In a robot's forearm, an outer drive shaft takes the turn of a gear to the input of the roll reducer: 35 N m at most, at 1,550 rpm. Measure from 2 mm inside the rear of the gear's splined bore, which is 24 mm long, module 1.25, 39 teeth. The gear's hub ends at 35 mm. Lip seals for a 55 mm shaft stand at 44 to 52 mm and 361 to 369 mm, and keep the space between them free of oil. The reducer's input has a socket of 50 mm bore that begins at 390 mm, with another seal in it from 419 mm and a slot for a 6 mm key. A 38 mm shaft turns inside at another speed. The shaft goes in from the reducer's side, splines first, through both seals, and no oil may pass through its joint with the socket. We build 300 a year.

Both diameters follow from the neighbours: 55 mm outside for the seals, and 40 mm inside, which leaves 1 mm round the inner shaft. The length is 416 mm, so the front end stops 3 mm short of the seal in the socket.

It is turned from tempered 42CrMo4 bar and the splines are hobbed last. They measure 51 mm across, so they pass both seals without scraping them. A cone 6 mm long then spreads each lip onto the 55 mm track.

The hob's relief, 45.5 mm over the 40 mm bore, is the thinnest full ring. There 35.4 N m gives 35,400 / 7,450 = 5 MPa. The front end is 49.96 mm, a sliding fit in the socket, where retaining compound seals it and a 6 × 20 mm key drives. The keyway leaves only 1.5 mm of wall below it. That is acceptable because the key's force is small, 35.4 / 0.025 = 1.4 kN.

CAD program (build123d, mm):

```python
"""J4 tube. z runs toward the reducer, and z = 242 is the point that the brief measures from."""

import math
from collections import namedtuple
from build123d import *

EDGE = 0.5  # chamfer of turned edges
PLAY = 0.04  # off a spigot or a shaft that slides into its seat
BACKLASH = 0.16
Key = namedtuple("Key", "b h length shaft_depth hub_depth")  # DIN 6885 A
Gear = namedtuple("Gear", "module teeth z0 z1")


def facing(way, x=0, y=0, z=0):
    """A place whose z points along one of the part's axes."""
    z_dir = {"X": Vector(1, 0, 0), "Y": Vector(0, 1, 0), "Z": Vector(0, 0, 1)}[way[1]] * (1 if way[0] == "+" else -1)
    return Plane((x, y, z), (0, 0, 1) if way[1] == "X" else (1, 0, 0), z_dir).location


def polar(r, angle):
    return r * math.cos(math.radians(angle)), r * math.sin(math.radians(angle))


KEY_22 = Key(6, 6, 20, 3.5, 2.8)
J4_X = 716


def spun(*points):
    """A solid of revolution about z, through (r, z) points."""
    with BuildPart() as solid:
        with BuildSketch(Plane.XZ):
            with BuildLine():
                Polyline(*points, close=True)
            make_face()
        revolve(axis=Axis.Z)
    return solid.part


def rod(d, z0, z1):
    return spun((0, z0), (d / 2, z0), (d / 2, z1), (0, z1))


def outside_of(d, z0, z1):
    """What a groove takes away, down to this diameter."""
    return spun((d / 2, z0), (d / 2 + 40, z0), (d / 2 + 40, z1), (d / 2, z1))


Turned = namedtuple("Turned", "outside bore grooves", defaults=((), ()))  # (r, z) points from the low end; grooves are (d, z0, z1, inside)
Keyway = namedtuple("Keyway", "key d z")  # in a shaft, on its +x side
Splines = namedtuple("Splines", "module teeth tip relief run_out")  # involute, with a relief for the hob behind them
SPLINE_51 = Splines(1.25, 39, 51, 45.5, 13)


def stepped(z, *steps, inside=False, edge=EDGE):
    """Points along (d, end) steps that begin at z, with every outside corner chamfered. (d, end, (rise, length)) begins with a cone for a seal's lip."""
    out, points = (-1 if inside else 1), []
    for k, (d, end, *cone) in enumerate(steps):
        first, last = (min(edge, max(0, out * (d - steps[n][0]) / 2)) if 0 <= n < len(steps) else edge for n in (k - 1, k + 1))
        rise, length = cone[0] if cone else (first, first)
        points += [(d / 2 - out * rise, z), (d / 2, z + length), (d / 2, end - last), (d / 2 - out * last, end)]
        z = end
    return list(dict.fromkeys((round(r, 6), round(z, 6)) for r, z in points))


def bored(z, *steps, edge=EDGE):
    return stepped(z, *steps, inside=True, edge=edge)


def run_out_groove(s, z):
    """The relief of splines that end at z."""
    return s.relief, z, z + s.run_out, False


def turn(t):
    """Starts the part that is being built as a turned blank."""
    add(spun(*t.outside, *(t.bore[::-1] or [(0, t.outside[-1][1]), (0, t.outside[0][1])])))
    for d, z0, z1, inside in t.grooves:
        add(rod(d, z0, z1) if inside else outside_of(d, z0, z1), mode=Mode.SUBTRACT)


def key_place(way):
    return facing("+X", way.d / 2 - way.key.shaft_depth, 0, way.z)


def mill_keyways(*ways):
    for way in ways:
        with BuildSketch(Plane(key_place(way))) as slot:
            SlotOverall(way.key.length, way.key.b)
        extrude(slot.sketch, amount=way.key.h, mode=Mode.SUBTRACT)


def half_tooth(gear, r):
    """The angle from the middle of an involute tooth of 20 degrees to its flank, at this radius."""
    pitch_r = gear.module * gear.teeth / 2

    def involute(radius):
        pressure = math.acos(min(pitch_r * math.cos(math.radians(20)) / radius, 1))
        return math.degrees(math.tan(pressure) - pressure)

    return 90 / gear.teeth - math.degrees(BACKLASH / 4 / pitch_r) + involute(pitch_r) - involute(r)


def spline_teeth(s, blank):
    """The teeth on each stretch of a blank that has the tip diameter of these splines, as far as its relief."""
    lands = [(z0, z1) for (r0, z0), (r1, z1) in zip(blank.outside, blank.outside[1:]) if r0 == r1 == round(s.tip / 2, 6)]
    reliefs = sorted(groove[1:3] for groove in blank.grooves if groove[0] == s.relief)
    return [Gear(s.module, s.teeth, *((z0 - EDGE, low) if low > z0 + 1 else (high, z1 + EDGE))) for (z0, z1), (low, high) in zip(lands, reliefs)]


def hob_splines(blank, *splines):
    for s in splines:
        for teeth in spline_teeth(s, blank):
            hob(teeth)


def hob(gear):
    """Involute teeth, one of them on +x."""
    pitch_r = gear.module * gear.teeth / 2
    base_r, root_r, over_r = pitch_r * math.cos(math.radians(20)), pitch_r - 1.25 * gear.module, pitch_r + 1.2 * gear.module

    def flank(r, side):
        return polar(r, 180 / gear.teeth + side * (180 / gear.teeth - half_tooth(gear, r)))

    start = max(base_r, root_r)
    with BuildSketch(Plane.XY.offset(gear.z0)) as gaps:
        with BuildSketch(mode=Mode.PRIVATE) as gap:
            with BuildLine():
                for side in (-1, 1):
                    Spline(*[flank(start + (over_r - start) * k / 4, side) for k in range(5)])
                    if root_r < base_r:
                        Line(flank(root_r, side), flank(base_r, side))
                Line(flank(root_r, -1), flank(root_r, 1))
                Line(flank(over_r, -1), flank(over_r, 1))
            make_face()
        with PolarLocations(0, gear.teeth):
            add(gap.sketch)
    extrude(gaps.sketch, amount=gear.z1 - gear.z0, mode=Mode.SUBTRACT)


J4_SPLINE_X = 242
J4_SPLINE_END = 264
J4_SOCKET_X = J4_X - 84
J4_TUBE = Turned(
    stepped(J4_SPLINE_X, (SPLINE_51.tip, J4_SPLINE_END + SPLINE_51.run_out), (55, J4_SOCKET_X, (2, 6)), (50 - PLAY, J4_SOCKET_X + 26)),
    bored(J4_SPLINE_X, (40, J4_SOCKET_X + 26)),
    [run_out_groove(SPLINE_51, J4_SPLINE_END)],
)
J4_TUBE_KEY = Keyway(KEY_22, 50, J4_SOCKET_X + 13)
blank = J4_TUBE
splines = [SPLINE_51]
keyways = [J4_TUBE_KEY]

with BuildPart() as shaft:
    turn(blank)
    hob_splines(blank, *splines)
    mill_keyways(*keyways)

result = shaft.part
```
